In a roughness tester, the stylus arm works inside a thin steel tube that is pushed into bores and recesses. This part closes the tube's open front end, to keep dust and workpiece edges away from the arm.

Distances are from the tube's front end:

- The tube is 3.4 mm outside and 2.8 mm inside.
- The arm ends 2.2 mm inside. It swings up and down almost to the tube's wall and must stay free.
- The stylus is 3 mm back. In a blind bore, whatever stands ahead of the tube keeps it that much further from the bottom.
- A skid with a 4.4 mm round collar surrounds the tube, flush with its end. The part stays within that outline.
- Tracing puts no load on the part, but the nose may bump a shoulder end-on.
- It is fitted after arm and stylus are set, and then stays on.

We need 1,200 a year for use in dry workshops.

This is a small stepped plug: a rim that covers the tube's end and a spigot that centres it. A plain disc would have to be held in line while the adhesive sets.

The rim is 3.4 mm across, flush with the tube and inside the skid's outline. It is only 0.5 mm thick, because its thickness is lost at the bottom of a blind bore; the stylus now sits 3.5 mm behind the foremost face. If the nose bumps a shoulder, the rim passes the push straight to the tube's end, and the bond is not sheared.

The spigot is 2.75 mm in the 2.8 mm bore, which leaves a thin gap for adhesive. It reaches 0.8 mm in and stays 2.2 - 0.8 = 1.4 mm clear of the arm.

Both diameters are turned in one chucking from 303 stainless bar, which cuts freely and does not rust from handling.

The part in build123d (millimetres):

```python
"""Nose cap. z runs from the rim's front face into the tube, whose front end is at z = CAP_T."""

from build123d import *

BOND = 0.05  # play of bonded seats
NOSE_D = 3.4
NOSE_WALL = 0.3
CAP_T, CAP_SPIGOT = 0.5, 0.8
UP = (Align.CENTER, Align.CENTER, Align.MIN)


def turned(*steps):
    """Diameters and their lengths, in a row along z."""
    z = 0
    with BuildPart() as piece:
        for d, length in steps:
            with Locations((0, 0, z)):
                Cylinder(d / 2, length, align=UP)
            z += length
    return piece.part


result = turned((NOSE_D, CAP_T), (NOSE_D - 2 * NOSE_WALL - BOND, CAP_SPIGOT))
```
